The landing legs of a light aircraft plug into round sockets set between two upright webs. Two collars on each socket pass the leg's bending moment into the frame. Design the collar.

- Socket: 64 mm outside diameter. The collar stands square to its axis.
- Webs: flat inner faces 76 mm apart, one on each side of the socket.
- Inboard, a cross tie 76 mm wide ends 42 mm from the socket's axis. The leg leans, so tie and collar meet at about 35°.
- The two collars sit 76 mm apart along the socket.
- The leg starts to bend for good at about 1.6 kN m. The collars must hold until then, which means 1.6 / 0.076 = 21 kN on each.
- Everything around it is weldable aluminium.
- 240 a year, the same piece in every place.

The collar has to touch four things, so its outline is drawn from them. It is a 6 mm plate of 6061-T6, laser-cut, then welded all round the socket, to both webs and to the tie.

The hole is 64.1 mm, which slides over the socket and leaves almost no gap for the weld. Outboard the plate is a half circle of 76 mm diameter. Inboard it runs on, 76 mm wide, to 42 mm from the axis, where its straight end meets the tie.

At full load that end passes 21,000 / (76 × 6) = 46 MPa. Beside the socket only 6 mm of plate is left on each side. That would be too little for a collar standing alone, but there it is welded to the webs, which take the force. The plate is symmetrical, so it fits every leg.

CAD program (OpenSCAD, mm):

```openscad
// Leg collar. Welded round the socket, to both webs, between which it reaches inboard along x, and at its end to a tie.

$fn = 192;

LEG_SOCKET_D = 64;
WEB_T = 6;
WEB_GAP = 76;
LEG_COLLAR_L = 42;
LEG_COLLAR_PLAY = 0.1;

module collar() {
    linear_extrude(WEB_T, center = true)
        difference() {
            union() {
                circle(d = WEB_GAP);
                translate([0, -WEB_GAP / 2])
                    square([LEG_COLLAR_L, WEB_GAP]);
            }
            circle(d = LEG_SOCKET_D + LEG_COLLAR_PLAY);
        }
}

collar();
```
